A jack that lifts and tilts a platform stands on a steel ball, 24 mm in diameter, with its centre 14.5 mm above the floor. This cup goes between ball and floor: it lets the jack lean 6° and must slide about 3 mm on a hard indoor floor. The load is 1,100 N at rest and 3,820 N at peak. A loose ring on the ball's upper half keeps the cup on when the platform is lifted. The ring is 28 mm across and 4 mm high from the ball's centre up, with a barb 28.7 mm across that ends 1.9 mm above the centre. The cup must snap over it by hand and come off again. With the jack down, the cup stands inside a 45 mm bore up to 5.5 mm above the floor, and a 40 mm bore above 8 mm. Twelve a year.

The cup has to slide on the floor, bear a ball without grease and flex for the snap. Acetal does all three, and a dozen a year are quickly turned from bar and then slotted on the mill.

The ball rests in a spherical seat between an 8 mm centre hole and a diameter of 18.9 mm. That is 229 mm² seen from above, so 4.8 MPa at rest and 17 MPa at peak. The base is 43 mm across and 4 mm thick, which fits the wide bore, and the 33 mm boss fits the narrow one.

A closed boss would have to stretch by 0.35/14 = 2.5% to pass the barb. Three slots across it make six fingers, about 2 mm thick and free of the ball. They bend by 0.35 mm over 9.5 mm instead, which needs far less force. Their curve makes them 2.9 mm deep in bending, so the strain reaches about 1.8% at the inner corners beside the slots, which acetal stands. A small inner lip at their tips catches above the barb.

The part in build123d (millimetres):

```python
"""Floor cup."""

from build123d import *

BALL_D = 24
BALL_Z = 14.5
BALL_PLAY = 0.1
CUP_D, CUP_T, CUP_BOSS, CUP_H, CUP_DRAIN = 43, 4, 33, 18.5, 8
RING_D = 28
RING_BARB = 0.35
RING_GROOVE = 2
CUP_SLOTS, CUP_SLOT_W, FINGER_ROOT = 3, 5, 7  # slots across the boss part it into fingers, which stand free of the socket
UP = (Align.CENTER, Align.CENTER, Align.MIN)


def turned(*outline):
    """Revolves an outline of (radius, z) about z."""
    with BuildPart(mode=Mode.PRIVATE) as body:
        with BuildSketch(Plane.XZ):
            Polygon(*outline, align=None)
        revolve(axis=Axis.Z)
    return body.part


groove, lip = RING_D / 2 + RING_BARB + 0.1, BALL_Z + RING_GROOVE
with BuildPart() as cup:
    add(turned((CUP_DRAIN / 2, 0), (CUP_D / 2 - 0.8, 0), (CUP_D / 2, 0.8), (CUP_D / 2, CUP_T), (CUP_BOSS / 2, CUP_T), (CUP_BOSS / 2, CUP_H), (RING_D / 2, CUP_H),
               (RING_D / 2, lip), (groove, lip), (groove, FINGER_ROOT), (CUP_DRAIN / 2, FINGER_ROOT)))
    with Locations((0, 0, BALL_Z)):
        Sphere((BALL_D + BALL_PLAY) / 2, mode=Mode.SUBTRACT)
    with Locations((0, 0, FINGER_ROOT)), PolarLocations(0, CUP_SLOTS, angular_range=180):
        Box(CUP_D, CUP_SLOT_W, CUP_H, align=UP, mode=Mode.SUBTRACT)  # the fingers spring over the ring's barb

result = cup.part
```
